A welded titanium tank is clamped at one end of a satellite's frame. Its other end is a stud of 13.96 mm diameter, which must be held sideways but stay free to slide as tank and frame change length. After welding, the stud may stand up to 1.75 mm off the frame's axis in any direction. The part sits against the inside of a 3 mm aluminium end plate. The plate has a 17.5 mm hole for the stud and four 7.5 mm holes on a radius of 16 mm, through which M4 screws with 3 mm washers come from outside. Inside, the tank's shoulder is 6 mm from the plate, and the plate's ribs begin 24 mm from the axis. At launch the stud pushes sideways with 925 N. Two a year.

The stud's place is known only when the frame is closed, so the part has to float and then be clamped. A flat ring with four M4 threads does this: the screws sit loose in the plate's wide holes until the stud has set the ring, and are then tightened from outside.

Phosphor bronze is chosen because titanium slides on it without seizing. The 14 mm bore leaves 0.04 mm of play on the stud. Within its 0.3 mm chamfers it bears over 3.4 mm, so 925/(14 x 3.4) = 19 MPa.

The ring is 4 mm thick. M4 x 10 screws then use the whole thread after 3 mm of washer and 3 of plate, and 2 mm stay free before the tank's shoulder. At 42 mm across and pushed fully aside, it reaches 22.75 mm and clears the ribs.

Friction must hold the 925 N. At 0.15 each screw needs about 1,550 N of tension. Outside and bore are turned in one chucking.

CAD program (CadQuery, mm):

```python
"""Boss ring. Floats on the deck until the frame is closed, and is then clamped where the welded tank's free boss has put it"""

import cadquery as cq

LEAD_IN = 0.3
BOSS_PILOT = 14
BOSS_RING = (42, 4)
BOSS_RING_SCREW_R = 16

outside, length = BOSS_RING

ring = (
    cq.Workplane("XY")
    .circle(outside / 2)
    .circle(BOSS_PILOT / 2)
    .extrude(length)
    .edges("%CIRCLE")
    .chamfer(LEAD_IN)
    .faces(">Z")
    .workplane(origin=(0, 0, 0))
    .polarArray(BOSS_RING_SCREW_R, 45, 360, 4)
    .hole(4)
)

result = ring
```
